This housing holds the geared motor in a robot arm's elbow, which bears 136 N m and 204 at peaks, and must be IP54; we need 50 a year. Measured in from its mouth along the motor's axis, it takes a 112 x 2.5 mm wear ring; a reducer with a 110 mm flange 12 to 21 mm deep, twelve M4 screws on a 102 mm circle and a 90 mm body to 48.5; an 85 mm stator from 57.5 to 80.5, windings 5.5 mm longer each way; a 58 x 7 mm bearing ending at 93.5, with a 1.5 mm spring behind; and, standing at 96, a 12 mm solenoid sunk 6 mm at 44 mm radius, with an M3 screw 11 mm beside it, and three M3 board posts at 51. The upper arm's 91.9 mm spigot, 10.5 long, enters squarely at depth 70, its shoulder 92 mm from the axis, with ten radial M4 screws, a 3 mm clocking dowel that stands 3 mm out of it toward the cap, 5.5 mm from the shoulder, and wires for the board; a 120 mm cap closes the back on a slant, from depth 137 there to 96 opposite.

At 50 a year a die would not pay, so this is an A356 sand casting round one core, machined and painted.

Concentric seats matter most. Their diameters only shrink with depth (112, 111, 90, 85, 82.8, 58 and 54 mm), so one boring set-up from the mouth cuts them all. The last step is a lip 1 mm thick that backs the bearing's spring.

The barrel is 120 mm across. Away from the port it is 15 to 17.5 mm thick round the reducer's body and the stator, which holds the M4 threads and carries motor heat to the skin. Behind the bearing it thins to 3.5 mm. A cored way leads the wires from the side port past the motor to the board.

The port's 92 mm bore takes the spigot. Outside it, a 100 mm seat, 11 mm wide, lets an elastic band seal the screw heads. At 204 N m the port's 4 mm wall sees some 10 MPa, countersinks allowed for. A 12 mm blend joins neck and barrel.

The part in FreeCAD (millimetres):

```python
"""Elbow housing."""

import math
import FreeCAD as App
import Part
from FreeCAD import Vector

PITCH = {2.5: 0.45, 3: 0.5, 4: 0.7, 5: 0.8, 6: 1, 8: 1.25, 10: 1.5, 12: 1.75}
TAP_DRILL = {2.5: 2.05, 3: 2.5, 4: 3.3, 5: 4.2, 6: 5, 8: 6.8, 10: 8.5}
CLEAR = {2.5: 2.7, 3: 3.4, 4: 4.5, 5: 5.5, 6: 6.6, 8: 9, 10: 11}
SINK = 2.24  # head of an ISO 10642 screw, in diameters


class MEDIUM:
    r, wall = 60, 3.5
    gear_d, gear_flange, gear_pcd, m, gear_screw = 110, 9, 102, 4, 16
    body_d, seat, body_end = 90, 21, 48.5
    in_end = 54.5
    motor_d, stack, rim = 85, 23, 2.2
    bearing_d, bearing_w = 58, 7
    deck, pin_r, post_r = 96, 44, 51


GEAR_SCREWS = 12
WEAR_RING = 2.5
BEARING_LIP = 1
BEARING_LEDGE = 2
LEAD_IN = 0.5  # the chamfer at each seat
POST_ANGLES, BRAKE_ANGLE, LEAD_ANGLE = (60, 180, 300), 120, 220
SOLENOID_D = 12
SOLENOID_SUNK = 6
SOLENOID_PLAY = 0.1
SOLENOID_EAR = 11


class UPPER_PORT:
    seat, bore, land, m, count = 100, 92, 11, 4, 10


HEAD_SUNK = 0.25
CLOCK_D = 3
CLOCK_PLAY = 0.05


class ELBOW:
    j, p, q, port, blend = MEDIUM, 70, 92, UPPER_PORT, 12
    top, high, low = 158, 137, 96


Z = Vector(0, 0, 1)
FLIP = App.Placement(Vector(), App.Rotation(Vector(1, 0, 0), 180))


def pos(x, y, z):
    return App.Placement(Vector(x, y, z), App.Rotation())


def turn(angle):
    return App.Placement(Vector(), App.Rotation(Z, angle))


def facing_x(x, z):
    """A place on the XZ plane with its z along +x and its x upward."""
    return App.Placement(Vector(x, 0, z), App.Rotation(Z, Vector(0, -1, 0), Vector(1, 0, 0), "ZXY"))


def placed(shape, place):
    return shape.transformed(place.toMatrix())


def rod(d, length, place):
    return placed(Part.makeCylinder(d / 2, length), place)


def tapped(places, m, thread):
    """Cutters for blind holes: the thread, the core and the drill's tip."""
    core, depth = TAP_DRILL[m] / 2, round(thread + 3 * PITCH[m], 1)
    cutters = []
    for place in places:
        inward = place * FLIP
        cutters += [rod(m, thread, inward), rod(2 * core, depth, inward),
                    placed(Part.makeCone(core, 0, 0.6 * core), inward * pos(0, 0, depth))]
    return cutters


def clearance(places, m, depth, sunk):
    """Cutters for countersunk clearance holes."""
    core, sink = CLEAR[m] / 2, SINK * m + 2 * sunk
    cutters = []
    for place in places:
        inward = place * FLIP
        cutters += [rod(2 * core, depth, inward),
                    placed(Part.makeCone(sink / 2, core - 0.1, sink / 2 - core + 0.1), inward)]
    return cutters


def spaced(count, start=0):
    return [start + 360 * k / count for k in range(count)]


def on_circle(radius, z, angles, down=False):
    return [turn(a) * pos(radius, 0, z) * (FLIP if down else App.Placement()) for a in angles]


def round_about(radius, z, angles):
    return [turn(a) * facing_x(radius, z) for a in angles]


def turned(points):
    """The solid of revolution through (radius, z) points."""
    corners = [Vector(r, 0, z) for r, z in points]
    return Part.Face(Part.makePolygon(corners + corners[:1])).revolve(Vector(), Z, 360)


def sleeve(bore, d, z0, z1):
    return [(bore / 2, z0), (d / 2, z0), (d / 2, z1), (bore / 2, z1)]


def stack_z(j):
    return j.in_end + 3


def deck_t(j):
    return j.bearing_w + BEARING_LIP


def port_place(h):
    """The side port's face, z outward."""
    return facing_x(h.q, h.p)


def port_angles(port):
    return spaced(port.count, 180 / port.count)


def port_holes(port, place):
    return clearance([place * p for p in round_about(port.seat / 2, -port.land / 2, port_angles(port))],
                     port.m, (port.seat - port.bore) / 2 + 0.5, HEAD_SUNK)


def port_notch(port):
    """Depth of the notch for the dowel."""
    return port.land / 2 + 2


def port_cutters(port, place):
    """The band's seat, the chamfered bore and the notch."""
    r, width = port.bore / 2, CLOCK_D + CLOCK_PLAY
    sections = (sleeve(port.seat, port.seat + 6, -port.land, 1),
                [(0, -port.land), (r, -port.land), (r, -0.4), (r + 0.4, 0), (0, 0)])
    notch = Part.makeBox(port.seat / 2 - r + 2, width, port_notch(port) + 1,
                         Vector(r - 1, -width / 2, -port_notch(port)))
    return [placed(turned(s), place) for s in sections] + [placed(notch, place)]


def rim_slant(h):
    return math.degrees(math.atan2(h.high - h.low, 2 * h.j.r))


def rim_plane(h):
    return App.Placement(Vector(0, 0, (h.high + h.low) / 2), App.Rotation(Vector(0, 1, 0), -rim_slant(h)))


def housing_bores(j):
    """Name, diameter, depth from the mouth, and lead-in."""
    return [("seat of the wear ring", j.gear_d + 2, WEAR_RING, LEAD_IN),
            ("room for the reducer's flange", j.gear_d + 1, j.seat, 0),
            ("reducer seat", j.body_d, j.body_end + 1, LEAD_IN),
            ("stator seat", j.motor_d, stack_z(j) + j.stack, LEAD_IN),
            ("room for the windings", j.motor_d - j.rim, j.deck - deck_t(j), 0),
            ("bearing seat", j.bearing_d, j.deck - BEARING_LIP, LEAD_IN),
            ("lip for the spring", j.bearing_d - 2 * BEARING_LEDGE, j.deck, 0)]


def housing_inside(j):
    points, top = [(0, 0)], 0
    for _, d, depth, lead in housing_bores(j):
        points.append((d / 2 + lead, top))
        if lead:
            points.append((d / 2, top + lead))
        points.append((d / 2, depth))
        top = depth
    return points + [(0, top)]


def solenoid_place(j):
    return turn(BRAKE_ANGLE) * pos(j.pin_r, 0, j.deck)


def seat_holes(j):
    return tapped(on_circle(j.gear_pcd / 2, j.seat, spaced(GEAR_SCREWS, 15), down=True),
                  j.m, j.gear_screw - j.gear_flange + 1.5)


def deck_holes(j):
    posts = on_circle(j.post_r, j.deck, POST_ANGLES)
    return tapped(posts, 3, 7) + tapped([solenoid_place(j) * pos(0, SOLENOID_EAR, 0)], 3, 4)


def deck_slot(j):
    """The way for the motor's leads."""
    a, b, r, z = j.motor_d / 2 - 3, max(j.motor_d / 2, j.post_r), 8 / 2, j.deck
    outline = Part.Wire([
        Part.LineSegment(Vector(a, -r, z), Vector(b, -r, z)).toShape(),
        Part.Arc(Vector(b, -r, z), Vector(b + r, 0, z), Vector(b, r, z)).toShape(),
        Part.LineSegment(Vector(b, r, z), Vector(a, r, z)).toShape(),
        Part.Arc(Vector(a, r, z), Vector(a - r, 0, z), Vector(a, -r, z)).toShape(),
    ])
    depth = j.deck - stack_z(j) - j.stack - 1
    return placed(Part.Face(outline).extrude(Vector(0, 0, -depth)), turn(LEAD_ANGLE))


def housing_skin(h, z0, z1, reach):
    """Barrel and side neck, blended."""
    barrel = rod(2 * h.j.r, z1 - z0, pos(0, 0, z0) * turn(180))
    skin = barrel.fuse(rod(h.port.seat + 2, reach, facing_x(0, h.p)))
    seam = [e for e in skin.Edges if not isinstance(e.Curve, (Part.Circle, Part.Line))]
    return skin.makeFillet(h.blend, seam)


def neck_room(h, reach):
    """The cored way from the side port past the motor to the drive board."""
    j, floor, ledge = h.j, h.j.body_d / 2 + 3.5, h.j.seat + 4 * h.j.m
    r = 4
    mid = r - r * math.sqrt(0.5)
    points = [Vector(x, -j.r, z) for x, z in (
        (floor, ledge + r), (floor, j.deck + 3), (0, j.deck + 3), (0, 0), (j.r, 0), (j.r, ledge), (floor + r, ledge))]
    corner = Part.Arc(points[-1], Vector(floor + mid, -j.r, ledge + mid), points[0]).toShape()
    outline = Part.Wire(Part.makePolygon(points).Edges + [corner])
    barrel = Part.Face(outline).extrude(Vector(0, 2 * j.r, 0))
    return rod(h.port.bore - 4, reach, facing_x(0, h.p)).cut(barrel)


h = ELBOW

j = h.j
case = housing_skin(h, 0, h.high + 1, h.q)
case = case.cut(placed(Part.makeBox(300, 300, 100, Vector(-150, -150, 0)), rim_plane(h)))
case = case.cut(rod(2 * (j.r - j.wall), h.top, pos(0, 0, j.deck) * turn(180)))
case = case.cut(neck_room(h, h.q))
case = case.cut(turned(housing_inside(j)))
case = case.cut(port_cutters(h.port, port_place(h)))
case = case.cut(rod(SOLENOID_D + SOLENOID_PLAY, SOLENOID_SUNK + SOLENOID_PLAY, solenoid_place(j) * FLIP))
case = case.cut(deck_slot(j))
case = case.cut(seat_holes(j) + deck_holes(j) + port_holes(h.port, port_place(h)))

result = case.removeSplitter()
Part.show(result)
```
